Each arm of a stage robot swings on a gear whose fixed parts need a housing that is bolted to the chest. Taking the arm's mounting face as datum and measuring into the chest, the housing holds the outer ring of a bearing, 62 mm across, from 1 to 17.5 mm with six M3 bolts on 55 mm, and the gear's toothed ring, 60 mm across, from 31.4 mm with twelve M3 bolts on 54 mm that are put in from the arm's side; the chest plate's face lies at 31.4 mm, with a 70 mm bore and six M4 threads on 78 mm, and its screws too must come out from the arm's side so that arm and joint leave together. The arm's foot turns flush with the datum; on one side it is a block 44 mm wide that reaches 45 mm from the axis. At the chest plate the arm brings 22 N m of overturning moment and 54 N m of peak torque, sweeps 230° and needs a hard stop beyond each end, all within a 96 mm opening in the chest cover; four are made a year.

I turn this one from 6061 bar, because bearing seat, gear seat and chest pilot must share an axis. The holes follow on the mill, and the part is anodised.

The flange is 88 mm across, inside the 96 mm opening, and holds the six M4 screws on their 78 mm circle. The overturning moment loads the worst screw with 2 x 22 / (6 x 0.039) = 188 N, which is little for M4. Their heads sit in recesses 6.9 mm deep so that the arm passes over them. A 2 mm spigot fits the chest's 70 mm bore.

Inside, a 13.9 mm web separates the two seats. The toothed ring's bolts pass through it with sunk heads. The bearing's threads are turned 15° from them, as circles of 54 and 55 mm would otherwise collide.

Two M5 threads take screws whose heads are the arm's end stops. They can be replaced if they are ever struck hard.

The model, in CadQuery:

```python
"""Socket housing."""

import cadquery as cq

SOCKET_D = 88
SOCKET_PCD = 78
SOCKET_PILOT = 70
SOCKET_STEP = 2.5
SOCKET_GRIP = 22
PITCH = {2: 0.4, 2.5: 0.45, 3: 0.5, 4: 0.7, 5: 0.8, 6: 1, 8: 1.25, 10: 1.5}
CLEAR = {2: 2.4, 2.5: 2.9, 3: 3.4, 4: 4.5, 5: 5.5, 6: 6.6, 8: 9}
HEAD_D = {2: 3.8, 2.5: 4.5, 3: 5.5, 4: 7, 5: 8.5, 6: 10, 8: 13}
SINK_D = {2: 4.4, 2.5: 5, 3: 6, 4: 8, 5: 10, 6: 11, 8: 15}
PLAY = 0.02
LIP = 2

# The joint's catalogue sizes, and the heights that follow from them; z = 0 is the output face.
od, width, pcd, n, m, bolt = 60, 6.5, 54, 12, 3, 20
pitch_d, cup = 43.2, 21.4
ring, ring_d, ring_w, ring_pcd, ring_n, ring_bolt = 10, 62, 16.5, 55, 6, 20
face = 1 + ring_w
step = m + 1.2
seat = ring + cup
top = seat + width
bolt_z = top + 2 * m + 0.3 - bolt


def bolt_circle(d, n, z, start=0, angle=360):
    return cq.Workplane("XY", origin=(0, 0, z)).polarArray(d / 2, start, angle, n)


def bore(body, places, d, depth):
    return body.cut(places.circle(d / 2).extrude(depth))


def tap(body, places, m, depth):
    body = bore(body, places, m, depth)
    return bore(body, places, m - PITCH[m], depth + 1.6 * PITCH[m])


def turned(*points):
    """A profile of radius and height revolved about z."""
    return cq.Workplane("XZ").polyline(points).close().revolve(360, (0, 0, 0), (0, 1, 0))


def gear_seat(body):
    """Makes a link the gear's housing: H7 seats for circular spline and output bearing, each with bolts of its own."""
    spline_r, ring_r = (od + PLAY) / 2, (ring_d + PLAY) / 2
    room, end = pitch_d / 2 + 0.7, seat + LIP
    body = body.cut(
        turned(
            (0, 1),
            (ring_r + 0.3, 1),
            (ring_r, 1.3),
            (ring_r, face),
            (room, face),
            (room, seat),
            (spline_r, seat),
            (spline_r, end - 0.3),
            (spline_r + 0.3, end),
            (0, end),
        )
    )
    spline_bolts = bolt_circle(pcd, n, face)
    body = bore(body, spline_bolts, CLEAR[m], seat - face)
    body = bore(body, spline_bolts, HEAD_D[m] + 0.3, bolt_z - face)
    ring_bolts = bolt_circle(ring_pcd, ring_n, face, 180 / n)
    return tap(body, ring_bolts, m, step + ring_bolt - face + 1.6 * PITCH[m])


def shoulder_stops():
    """Places of the two screws whose heads the arm's foot meets past the ends of its range"""
    return bolt_circle(SOCKET_PCD, 2, SOCKET_STEP, 270 - 14, 28)


def socket_screws(z):
    """With these out, the arm and its pitch joint draw out of the chest as one."""
    return bolt_circle(SOCKET_PCD, 6, z, 270)


pilot_r = SOCKET_PILOT / 2 - 0.01
housing = turned(
    (0, 1),
    (ring_d / 2 + 3, 1),
    (ring_d / 2 + 3, SOCKET_STEP),
    (SOCKET_D / 2 - 0.6, SOCKET_STEP),
    (SOCKET_D / 2, SOCKET_STEP + 0.6),
    (SOCKET_D / 2, seat),
    (pilot_r, seat),
    (pilot_r, seat + 2 - 0.4),
    (pilot_r - 0.4, seat + 2),
    (0, seat + 2),
)
housing = gear_seat(housing)
housing = bore(housing, socket_screws(SOCKET_STEP), CLEAR[4], seat - SOCKET_STEP)
housing = bore(housing, socket_screws(SOCKET_STEP), SINK_D[4], seat - SOCKET_STEP - SOCKET_GRIP)
housing = tap(housing, shoulder_stops(), 5, 9.3)

result = housing
```
